Each arm of a heavy spray drone folds at a hinge, and this is the outboard half. Take x outward along the arm from the plane where the halves meet, and y from the arm's axis toward the pivot.

- Arm tube: 54 mm outside, 50 inside, starting at x = 25, with a 3.2 mm cross hole at x = 68.
- Pivot: an upright 12 mm bolt at x = 0, y = 46. The other half's ears begin 25.6 mm above and below the axis, with a 1 mm spacer in each gap.
- Folding: 136° about the pivot, ending on stops that begin 21 mm from it.
- Latch: a hook pulls on an upright 9 mm pin at x = 22, y = -46.4. The 14 mm at its mid-height stays free for a catch.
- A switch inside is held by an M3 screw at x = 12 on the latch side.
- Power leads pass through and bend round the pivot side when folded.
- Load: 412 N m, lifting the arm's tip.
- 80,000 a year.

Thrust presses the tops of the two end faces together and pulls the lower edge apart, so the lower ear and latch lug matter most. If the lower ear took everything, its pull would be 412 N m / 0.051 m = 8.1 kN. Its 29 mm round is 9.5 mm thick, which leaves 161 mm² beside the bolt, or 50 MPa on average. Local peaks are higher and must be tested.

Ears, lugs and barrel are one A380 die casting, with plates that thin away from the end face as draft. The ears stop at 24.5 mm to leave room for the spacers. A finger on the pivot plates reaches 22.7 mm out and meets the folding stop.

The tube is bonded 55 mm deep in a 54.2 mm bore and pinned by an M3. The 52 mm cable opening is rounded at 4.5 mm on the pivot side, so the leads do not bear on an edge. The pivot and latch pin holes are reamed.

CAD program (CadQuery, mm):

```python
"""Hinge tongue."""

from math import radians, tan
import cadquery as cq

TUBE_D = 54
BOND = 0.2
TONGUE_L = 80
TONGUE_SEAT = 25
SOCKET_PIN = 68
PIVOT_Y = 46
PIVOT_D = 12
EAR_R = 14.5
TONGUE_EAR = (15, 24.5)
TONGUE_PLATE = (17.5, 24.5)
STOP_R = (21, 22.7)
LUG_BACK = -60
LATCH_PIN = (22, -46)
LATCH_LUG = (7, 13)
LATCH_CAM_D = 9
LATCH_THROW = 0.4
DETECTOR_X = 12
MOUTH_R, THROAT_R = 4.5, 18  # the cables' way out of a folded hinge is rounded
TONGUE_BORE = 52
OUTLINE_H = 30


def spun(points):
    """A solid of revolution about the x axis, from (x, radius) points."""
    return cq.Workplane("XY").polyline(points).close().revolve(360, (0, 0, 0), (1, 0, 0))


def tube_seat(mouth, floor, d):
    """The bored seat of a bonded tube along x, with its lead-in."""
    r, way = (d + BOND) / 2, 1 if floor > mouth else -1
    return spun([(mouth, 0), (mouth, r + 0.5), (mouth + 0.5 * way, r), (floor, r), (floor, 0)])


def corner(x, y):
    """The upright edge of an outline at a corner."""
    return cq.selectors.NearestToPointSelector((x, y, OUTLINE_H / 2))


def hinge_plates(outline, z0, z1):
    """A pair of plates, above and below, that thin away from the end face."""
    lean = 100 * tan(radians(0.7))
    side = (
        cq.Workplane("XZ")
        .polyline([(-100, z0 + lean), (0, z0), (100, z0 + lean), (100, z1 - lean), (0, z1), (-100, z1 - lean)])
        .close()
        .extrude(100, both=True)
    )
    plate = outline.intersect(side)
    return plate.union(plate.mirror("XY"))


def cable_mouth(bore):
    """A trumpet on the pivot's side of a bore."""
    r = THROAT_R
    profile = (
        cq.Sketch()
        .polygon([(-1, 0), (-1, r + MOUTH_R), (0, r + MOUTH_R), (0.2, r), (22, r - 1.4), (22, 0), (-1, 0)])
        .vertices(cq.selectors.NearestToPointSelector((0.2, r, 0)))
        .fillet(MOUTH_R)
    )
    return (
        cq.Workplane("XY", origin=(0, bore / 2 + 0.3 - r, 0))
        .placeSketch(profile)
        .revolve(360, (0, 0, 0), (1, 0, 0))
    )


body = spun([(0, 0), (0, 63.5 / 2), (TONGUE_L, 63.5 / 2 - TONGUE_L * tan(radians(0.8))), (TONGUE_L, 0)])

stop_y = PIVOT_Y + STOP_R[1]
plate = (
    cq.Workplane("XY")
    .polyline([(0, 10), (74, 12), (74, 18), (10, PIVOT_Y + EAR_R), (5, stop_y - 0.8), (0, stop_y)])
    .close()
    .extrude(OUTLINE_H)
    .edges(corner(10, PIVOT_Y + EAR_R))
    .fillet(6)
    .edges(corner(5, stop_y - 0.8))
    .fillet(2)
)
ear = cq.Workplane("XY").center(0, PIVOT_Y).circle(EAR_R).extrude(OUTLINE_H)
lug = (
    cq.Workplane("XY")
    .polyline([(0, -26), (0, LUG_BACK), (30, LUG_BACK + 0.5), (53, -26)])
    .close()
    .extrude(OUTLINE_H)
    .edges(corner(30, LUG_BACK + 0.5))
    .fillet(8)
)

bore_l = TONGUE_SEAT + 1
bore = spun([(0, 0), (0, TONGUE_BORE / 2), (bore_l, TONGUE_BORE / 2 - bore_l * tan(radians(2))), (bore_l, 0)])

pivot_hole = cq.Workplane("XY", origin=(0, PIVOT_Y, 31)).circle((PIVOT_D + 0.05) / 2).extrude(-62)
latch_hole = (
    cq.Workplane("XY", origin=(LATCH_PIN[0], LATCH_PIN[1] - LATCH_THROW, 14))
    .circle((LATCH_CAM_D - 0.03) / 2)
    .extrude(-28)
)
socket_pin_hole = cq.Workplane("XZ", origin=(SOCKET_PIN, 32, 0)).circle(3 / 2).extrude(8)
detector_hole = cq.Workplane("XZ", origin=(DETECTOR_X, -32, 0)).circle(3.4 / 2).extrude(-8)

result = (
    body
    .union(hinge_plates(plate, *TONGUE_PLATE))
    .union(hinge_plates(ear, *TONGUE_EAR))
    .union(hinge_plates(lug, *LATCH_LUG))
    .cut(bore)
    .cut(cable_mouth(TONGUE_BORE))
    .cut(tube_seat(TONGUE_L, TONGUE_SEAT, TUBE_D))
    .cut(pivot_hole)
    .cut(latch_hole)
    .cut(socket_pin_hole)
    .cut(detector_hole)
)
```
